Two stock O-rings, 18 mm bore and 3 mm cord, drive glass slides out of a hand-worked dispenser, and this part carries and turns them. The rings sit 33.5 mm either side of its middle and must measure 24.8 mm across when fitted, their cord then being 2.9 mm thick. They rise through floor windows that run from 30 to 38 mm from the middle. The part lies between side walls 77.1 mm apart. Into each end goes a knob's spigot, 22.5 mm long and 8.9 mm round with two flats 7.3 mm apart, tapering by 0.7° a side. On each flat it has a springy barb, 4 mm wide, 2.4 mm long and 0.5 mm high, starting 19.5 mm in from the end. The slides press down with 2.9 N, the feed takes up to 50 N mm, and users may twist one knob against the other. Yearly need: 20,000, for indoor use with ethanol wiping.

A single ABS injection moulding replaces a shaft with separate wheels. The tool parts in a plane through the axis, so the ring grooves come out without slides.

Each groove is 19 mm across at the bottom. That stretches the ring by 5.6%, enough to hold it, and gives 19 + 2 × 2.9 = 24.8 mm outside. The wheels are 21 mm across and 6 mm wide, which fits the windows. A dish 3.5 mm deep in each outer face leaves 1.5 mm of plastic under the groove, so there is no thick lump to sink.

Between the wheels runs a closed 13 mm tube, which is stiff when the knobs are twisted against each other. Its bore is 9 mm with flats 7.4 mm apart, giving the spigots 0.1 mm of play, and it tapers from both ends to the middle so that two cores can draw. Holes of 4.6 × 3.2 mm through the flats catch the barbs. At 76.6 mm long, the part has about 0.25 mm of end play each side.

The model, in CadQuery:

```python
"""Roller."""

import math

import cadquery as cq

DRAFT = 0.5
RIB_DRAFT = 2
INSIDE_R = 0.5
RING_BORE, RING_CORD, RING_PITCH = 18, 3, 67  # stock O-ring, 70 Shore A
GROOVE_D = RING_BORE + 1
ROLLER_L = 76.6  # its ends stop 0.3 short of the side walls
WHEEL_D, WHEEL_W, WHEEL_DRAFT = 21, 6, 1.5
DISH_D, DISH_DEPTH = 16, 3.5
TUBE_D = 13  # a closed section, which bears one knob being turned against the other
SOCKET_D, SOCKET_FLATS, KEY_DRAFT, KEY_LEAD = 9, 7.4, 0.7, 0.4
CATCH_DEPTH, CATCH_W, CATCH_L = 19.5, 4.6, 3.2  # holes through the socket's flats, for the knob's barbs


def key_section(z, play=0):
    """Round with two flats, which carry the torque from the knob's spigot to the roller's socket."""
    r, flat = (SOCKET_D - play) / 2, (SOCKET_FLATS - play) / 2
    x = math.sqrt(r**2 - flat**2)
    return (
        cq.Workplane("XY", origin=(0, 0, z))
        .moveTo(x, -flat)
        .threePointArc((r, 0), (x, flat))
        .lineTo(-x, flat)
        .threePointArc((-r, 0), (-x, -flat))
        .close()
    )


def socket():
    """Half of the roller's bore, from its end to the middle."""
    narrowing = ROLLER_L * math.tan(math.radians(KEY_DRAFT))
    sections = [key_section(0, narrowing).val(), key_section(ROLLER_L / 2).val()]
    return cq.Workplane(obj=cq.Solid.makeLoft(sections, True))


end, wheel = ROLLER_L / 2, RING_PITCH / 2

# Tube and grooved wheel, dished from the outside
section = (
    cq.Sketch()
    .push([(TUBE_D / 4, end / 2)])
    .rect(TUBE_D / 2, end)
    .reset()
    .push([(WHEEL_D / 4, wheel)])
    .trapezoid(WHEEL_W, WHEEL_D / 2, 90 - WHEEL_DRAFT, angle=-90)
    .reset()
    .push([((GROOVE_D + RING_CORD) / 2, wheel)])
    .circle(RING_CORD / 2, mode="s")
    .reset()
    .push([((TUBE_D + DISH_D) / 4, wheel + WHEEL_W / 2 - DISH_DEPTH / 2)])
    .trapezoid((DISH_D - TUBE_D) / 2, DISH_DEPTH, 90 - RIB_DRAFT, angle=180, mode="s")
    .reset()
    .clean()
    .vertices(cq.selectors.BoxSelector((1, 1, -1), (DISH_D / 2, wheel, 1)))
    .fillet(INSIDE_R)
    .reset()
)
roller = cq.Workplane("XZ").placeSketch(section).revolve(360, (0, 0, 0), (0, 1, 0))

# Socket for the knob, with a lead-in
roller = roller.cut(socket())
mouth = roller.faces(">Z").val().innerWires()[0]
roller = roller.newObject(mouth.Edges()).chamfer(KEY_LEAD)

# Holes in which the knob's barbs catch
catch = cq.Sketch().rect(CATCH_W, CATCH_L).vertices().fillet(0.3).reset()
catches = (
    cq.Workplane("XZ", origin=(0, 0, end - CATCH_DEPTH - CATCH_L / 2))
    .placeSketch(catch)
    .extrude(TUBE_D, both=True, taper=-DRAFT)
)
roller = roller.cut(catches)

result = roller.mirror("XY", union=True)
```
